Three hundred of these a year join the tubular links and the wrist of a small robot arm to flat side plates; the wrist has the same end face as a tube. Take the tube's axis and its end face as datum. The tube's end fitting, 39 mm across with the tube, has a recess 30 mm in bore and 1.7 mm deep, with six M2.5 threads on a 24 mm circle in its floor and a 16 mm hole for leads. The side plate's face lies parallel to the axis, 17 mm from it, and is 39 mm wide. It has a 1 mm step facing the tube, 9.7 mm below the end face, and two holes for M3 screws 14.5 mm either side of centre and 5 mm below the end face. Between them the plate carries a clamp for leads, 21 mm wide and 6 mm high with its screws, from 3.9 to 8.9 mm below the end face. In a jam, 20 N m acts about an axis square to the plate or, when the arm's base turns the stretched arm against something, about one that lies across the tube in the plate's face. Leads must pass from below into the tube.

The pad turns a round seat into a flat one and leaves a way for leads. I mill it from 6061 from both faces, drill and tap the plate's side in a third set-up, and anodise it.

On top, a pilot 29.96 mm across and 1.85 mm high bottoms in the 1.7 mm recess. The face round it stands 0.15 mm back from the tube's end, so the six countersunk M2.5 screws clamp the pilot and nothing else. A 16 mm bore continues the leads' way.

Below its disc, 2.85 mm thick just outside the pilot, the pad is hollow, 32 mm across, with an opening 22.6 mm wide toward the plate, which clears the clamp by 0.8 mm a side. That leaves two solid cheeks for M3 threads 5.8 mm long. If the screws alone took the jam, each would see 20 000 / 29 = 690 N across it; the cheeks also rest on the plate's step.

The base's jam is harder on them, as it pries the pad off the plate. The pad's flat ends 4.35 mm above the screws, so each is pulled with 20 000 / (2 × 4.35) = 2300 N. A countersunk M3 of class 10.9 breaks at 5.03 mm² × 1040 MPa × 0.8 = 4200 N, and 5 mm of thread in 6061 yields at about 35 mm² × 160 MPa = 5600 N. Both hold, but the screws must be of that class.

The skirt's far side carries no load to the plate, so it is cut back along a 35 mm radius with a ball mill.

CAD program (FreeCAD, mm):

```python
"""Link pad. The round seat of a tube or of the wrist, with a scooped skirt; z runs along the link, y toward the link plate."""

import math
import FreeCAD as App
import Part
from FreeCAD import Vector

SEAT = 29  # from the joint's axis, where the plate's own measures start, to the tube's end face
PITCH = {1.6: 0.35, 2: 0.4, 2.5: 0.45, 3: 0.5}
CLEAR = {1.6: 1.8, 2: 2.2, 2.5: 2.7, 3: 3.4}
SUNK_HEAD = {2: (4.48, 1.3), 2.5: (5.6, 1.5), 3: (6.72, 2)}  # ISO 10642: across, key
LEAD = 0.3  # lead-in on seats and spigots
STAND_OFF = 0.15  # a face stands back so far where the screws must clamp the seat beside it
DRILL_POINT = 0.3  # length of a 118 degree point, in diameters
FLANGE_R = 12
FOOT_R = 19.5
PILOT_R, PILOT_H, PILOT_PLAY = 15, 1.7, 0.02  # the pad stands on its pilot's face, through which its screws pass
CABLE_BORE_R = 8
LINK_Z, TUBE_Z = (11, 17), 33
PAD_BOTTOM, PAD_DISC, PAD_REBATE, PAD_INNER_R, PAD_THROAT = 19.3, 3, 1, 16, 11.3
PAD_SCREW_X = 14.5
PAD_SCREW_Y = 24
SCOOP_Y, SCOOP_R, PAD_EDGE = 3, 35, 0.5


def polar(r, angle):
    return r * math.cos(math.radians(angle)), r * math.sin(math.radians(angle))


def spread(count, start=0):
    return [start + 360 / count * k for k in range(count)]


def turn(profile):
    """Revolves a half section (r, z) about z."""
    points = [Vector(r, 0, z) for r, z in profile]
    face = Part.Face(Part.makePolygon(points + points[:1]))
    return face.revolve(Vector(0, 0, 0), Vector(0, 0, 1), 360)


SEAT_SCREWS = [polar(FLANGE_R, a) for a in spread(6)]  # the pad onto the tube's end fitting or the wrist
PILOT = [(0, -STAND_OFF), (PILOT_R - PILOT_PLAY, -STAND_OFF), (PILOT_R - PILOT_PLAY, PILOT_H - LEAD), (PILOT_R - PILOT_PLAY - LEAD, PILOT_H), (0, PILOT_H)]
PAD_Z = LINK_Z[1] - PAD_REBATE
PAD_BACK, SKIRT_Z = TUBE_Z - PAD_Z, PAD_BOTTOM - SEAT

# Foot, 1 mm too deep until its underside is trimmed
right, left = Vector(FOOT_R, 0, -STAND_OFF), Vector(-FOOT_R, 0, -STAND_OFF)
back_right, back_left = Vector(FOOT_R, PAD_BACK, -STAND_OFF), Vector(-FOOT_R, PAD_BACK, -STAND_OFF)
foot = Part.Wire([
    Part.Arc(left, Vector(0, -FOOT_R, -STAND_OFF), right).toShape(),
    Part.makeLine(right, back_right),
    Part.makeLine(back_right, back_left),
    Part.makeLine(back_left, left),
])
part = Part.Face(foot).extrude(Vector(0, 0, SKIRT_Z - 1 + STAND_OFF))
part = part.makeChamfer(PAD_EDGE, [e for e in part.Edges if e.CenterOfMass.z > -STAND_OFF - 0.01])

# Hollow of the skirt, open toward the back
hollow = Part.makeCylinder(PAD_INNER_R, -SKIRT_Z, Vector(0, 0, SKIRT_Z - PAD_DISC))
throat = Part.makeBox(2 * PAD_THROAT, PAD_BACK + 1, -SKIRT_Z, Vector(-PAD_THROAT, 0, SKIRT_Z - PAD_DISC))
part = part.cut(hollow.fuse(throat).removeSplitter())

# Side view: flat underside, running into the scoop toward the front
side_x = -FOOT_R - 1
sweep = math.acos((SCOOP_R + SKIRT_Z) / SCOOP_R)
scoop = [
    Vector(side_x, SCOOP_Y - SCOOP_R * math.sin(a), SKIRT_Z + SCOOP_R - SCOOP_R * math.cos(a))
    for a in (0, sweep / 2, sweep)
]
low, high = Vector(side_x, PAD_BACK + 1, SKIRT_Z), Vector(side_x, PAD_BACK + 1, 0)
side = Part.Wire([
    Part.Arc(*scoop).toShape(),
    Part.makeLine(scoop[2], high),
    Part.makeLine(high, low),
    Part.makeLine(low, scoop[0]),
])
part = part.common(Part.Face(side).extrude(Vector(2 * (FOOT_R + 1), 0, 0)))

part = part.fuse(turn(PILOT))
part = part.cut(Part.makeCylinder(CABLE_BORE_R, PAD_DISC + PILOT_H + 2, Vector(0, 0, -PAD_DISC - 1)))

# Countersunk screw holes, sunk from below
hole_r, sink_r = CLEAR[2.5] / 2, SUNK_HEAD[2.5][0] / 2
pad_hole = turn([
    (0, -PAD_DISC - 0.3),
    (sink_r, -PAD_DISC - 0.3),
    (sink_r, -PAD_DISC),
    (hole_r, -PAD_DISC + sink_r - hole_r),
    (hole_r, PILOT_H + 1),
    (0, PILOT_H + 1),
])
for x, y in SEAT_SCREWS:
    part = part.cut(pad_hole.translated(Vector(x, y, 0)))

# M3 threads in the back
d, thread = 3, 5.8
depth = thread + 2 * PITCH[d]
core_r = (d - PITCH[d]) / 2
pad_thread = turn([
    (0, 0.3),
    (d / 2, 0.3),
    (d / 2, -thread),
    (core_r, -thread),
    (core_r, -depth),
    (0, -depth - 2 * core_r * DRILL_POINT),
])
for s in (1, -1):
    place = App.Placement(
        Vector(s * PAD_SCREW_X, PAD_BACK, PAD_SCREW_Y - SEAT),
        App.Rotation(Vector(1, 0, 0), -90),
    )
    part = part.cut(pad_thread.transformed(place.toMatrix()))

result = part
Part.show(result)
```
